The robot finds its way with an inertial unit and a Doppler log, and they must keep the same heading. This frame ties them together. Datums: the bulkhead's rear face and the hull axis.

The bulkhead has two M5 holes, 41.5 mm to each side and 71.9 below the axis. Between them sit a flush vent, 12 across at 59 below, and a leak sensor 16 wide whose lead rises 17 behind the face.

The inertial unit is 96 wide, 150 long and 2.4 kg, with M5 feet at 80 by 130, centred 126 behind. The log comes up from below afterwards: a flat top 62 below the axis, centred 136 behind, with two 5 mm dowels 24 apart along the hull, standing 8 high.

The tube's radius is 93 near the bulkhead and 85 from 56 behind it. Dry inside; 20 a year.

Stiffness and true faces matter more here than weight, so the frame is milled from 6061-T6 plate as one L, with no joint that could creep.

The shelf is 96 wide, 206 long and 10 thick. Its underside rests on the log's top and its upper face carries the inertial unit. Until the log is in, the shelf hangs from the bulkhead: 23.5 N × 126 mm + 5 N × 103 mm = 3.5 N m, or 3 MPa where it is narrowest. The upright is also 10 thick and reaches 79 below the axis, with 4 mm chamfers at its lower corners.

A notch 26 wide and 22 long clears the vent, the leak sensor and its lead, and leaves a 35 mm foot on each side.

The dowel holes are 5.2, with countersunk mouths, because the log is pushed in blind. That play allows up to 0.2 / 24, or 0.48°, which has to be calibrated out at sea.

The part in OpenSCAD (millimetres):

```openscad
// Navigation frame.

$fn = 96;
eps = 0.4;

CLEAR_5 = 5.5;

function corners(a, b) = [for (j = [-1, 1], i = [-1, 1]) [i * a / 2, j * b / 2]];

NAV_Y = 1700;
TAIL_Y = 2060;
NAV_L = TAIL_Y - NAV_Y;
SOCKET_L = 44;
RACK_POINTS = [for (a = [150, 210]) 83 * [sin(a), cos(a)]];
TAB_W = 96;
TAB_END = -79;
TAB_NOTCH = 26;
LOG_Y = NAV_L / 2;
LOG_TOP = -62;
LOG_DOWELS = [-12, 12];
FRAME_L = 206;
FRAME_T = 10;
FRAME_CHAMFER = 4;
FRAME_NOTCH = [22, 8.5];  // the notch for breather and leak probe: its length and corner
INERTIAL_Y = 170;
INERTIAL_POINTS = corners(80, 130);

// A hole along +z from the face at z = 0, with an optional 45 degree sink.
module drill(d, depth, sink = 0) {
    translate([0, 0, -eps])
        cylinder(d = d, h = depth + eps);
    if (sink > d) {
        lip = (sink - d) / 2;
        rotate_extrude()
            polygon([[0, -eps], [sink / 2, -eps], [sink / 2, 0], [d / 2, lip], [0, lip]]);
    }
}

module tab() {
    translate([0, FRAME_T, 0])
        rotate([90, 0, 0])
            linear_extrude(FRAME_T)
                polygon([
                    [-TAB_W / 2 + FRAME_CHAMFER, TAB_END],
                    [TAB_W / 2 - FRAME_CHAMFER, TAB_END],
                    [TAB_W / 2, TAB_END + FRAME_CHAMFER],
                    [TAB_W / 2, LOG_TOP + eps],
                    [-TAB_W / 2, LOG_TOP + eps],
                    [-TAB_W / 2, TAB_END + FRAME_CHAMFER]
                ]);
}

module notch() {
    translate([0, 0, TAB_END - eps])
        linear_extrude(eps - TAB_END)
            offset(r = FRAME_NOTCH[1])
                square([TAB_NOTCH - 2 * FRAME_NOTCH[1], 2 * (FRAME_NOTCH[0] - FRAME_NOTCH[1])], center = true);
}

module frame_holes() {
    for (p = RACK_POINTS)
        translate([p[0], 0, p[1]])
            rotate([-90, 0, 0])
                drill(CLEAR_5, FRAME_T + 2);
    for (p = INERTIAL_POINTS)
        translate([p[0], INERTIAL_Y - SOCKET_L + p[1], LOG_TOP])
            drill(CLEAR_5, FRAME_T + 2);
    for (y = LOG_DOWELS)
        translate([0, LOG_Y - SOCKET_L + y, LOG_TOP])
            drill(5.2, FRAME_T + 2, sink = 6.2);
}

module frame() {
    difference() {
        union() {
            tab();
            translate([-TAB_W / 2, 0, LOG_TOP])
                cube([TAB_W, FRAME_L, FRAME_T]);
        }
        notch();
        frame_holes();
    }
}

frame();
```
